- Joins a cord's eye bolt to a load cell in a knee brace, and passes the cord's side pull to two thin spring leaves, so that the cell sees only the pull along its axis.
- Datum: the cell's end face, distances along its axis.
- Cell: M6 stud, standing out 6 mm.
- Leaves: 0.4 mm thick with 10.1 mm holes, their facing sides at 6.5 and 30.5 mm.
- Eye bolt: M6 x 12 with a 12 mm collar, which seats at 33.5 mm. The cord bears in the eye at 51 mm.
- Load: 267 N in the cord, of which up to 235 N is sideways.
- It must be held from turning inside a narrow box while the bolt is tightened.
- Sweat; 20 a year.

Side pull acts 20 mm beyond the front leaf, and the leaves are 24 mm apart, so the front one carries 235 x 44.7 / 24.4 = 430 N. Both leaves therefore need a close, square seat on one straight axis, which is lathe work.

The body is 12 mm across between the leaves and steps down to 10 mm at each end. The shoulders set the leaves' distance, and the 10 mm spigots fit their holes with 0.05 mm all round.

Bending is worst at the front shoulder: 235 x 20.3 = 4,770 N mm on a 10 mm spigot with a 6 mm thread inside, or 56 MPa. Stainless 303 carries that easily, cuts cleanly and resists rust.

The stud's thread is 7.5 mm deep and the eye bolt's 14, so the bolt's collar seats before its tip bottoms. A 5 mm bore joins them. A 3 mm cross hole, 10 mm from the cell, takes a pin to hold the socket while the eye is tightened.

The model, in FreeCAD:

```python
"""Eye socket. The cell's axis is z, and the cell's end face lies at z = 25.5, not at 0."""

import FreeCAD as App
import Part
from FreeCAD import Vector

LEAD_IN = 0.3
BOX_ROOM = (-25.5, 37.5)
CELL_SIZE = (30, 12, 25)
COUPLING_L = 21
CELL_X = BOX_ROOM[0] + COUPLING_L + CELL_SIZE[0] / 2
CELL_END = CELL_X + CELL_SIZE[0] / 2
LEAF_X = (32, 56)
SOCKET_D = 12
SOCKET_SPIGOT = 10
SOCKET_MOUTH = 59
SOCKET_THREADS = (7.5, 14)  # for the cell's stud and for the eye bolt
TOMMY_HOLE = (3, 35.5)
EYE_SHANK = (6, 12)


def outline(corners):
    """A face through (u, v) corners."""
    points = [Vector(u, 0, v) for u, v in corners]
    return Part.Face(Part.makePolygon(points + points[:1]))


SOCKET_PROFILE = [  # radius and distance along the cell's axis, from the cell to the mouth
    (SOCKET_SPIGOT / 2 - LEAD_IN, CELL_END), (SOCKET_SPIGOT / 2, CELL_END + LEAD_IN), (SOCKET_SPIGOT / 2, LEAF_X[0]), (SOCKET_D / 2, LEAF_X[0]),
    (SOCKET_D / 2, LEAF_X[1]), (SOCKET_SPIGOT / 2, LEAF_X[1]), (SOCKET_SPIGOT / 2, SOCKET_MOUTH - LEAD_IN), (SOCKET_SPIGOT / 2 - LEAD_IN, SOCKET_MOUTH),
]

r, pilot, stud_end, eye_end = EYE_SHANK[0] / 2, 5 / 2, CELL_END + SOCKET_THREADS[0], SOCKET_MOUTH - SOCKET_THREADS[1]
inside = [(r, SOCKET_MOUTH), (r, eye_end), (pilot, eye_end), (pilot, stud_end), (r, stud_end), (r, CELL_END)]
socket = outline([*SOCKET_PROFILE, *inside]).revolve(Vector(0, 0, 0), Vector(0, 0, 1), 360)
tommy_hole = Part.makeCylinder(TOMMY_HOLE[0] / 2, SOCKET_D + 2, Vector(0, -SOCKET_D / 2 - 1, TOMMY_HOLE[1]), Vector(0, 1, 0))
socket = socket.cut(tommy_hole)

result = socket
Part.show(result)
```
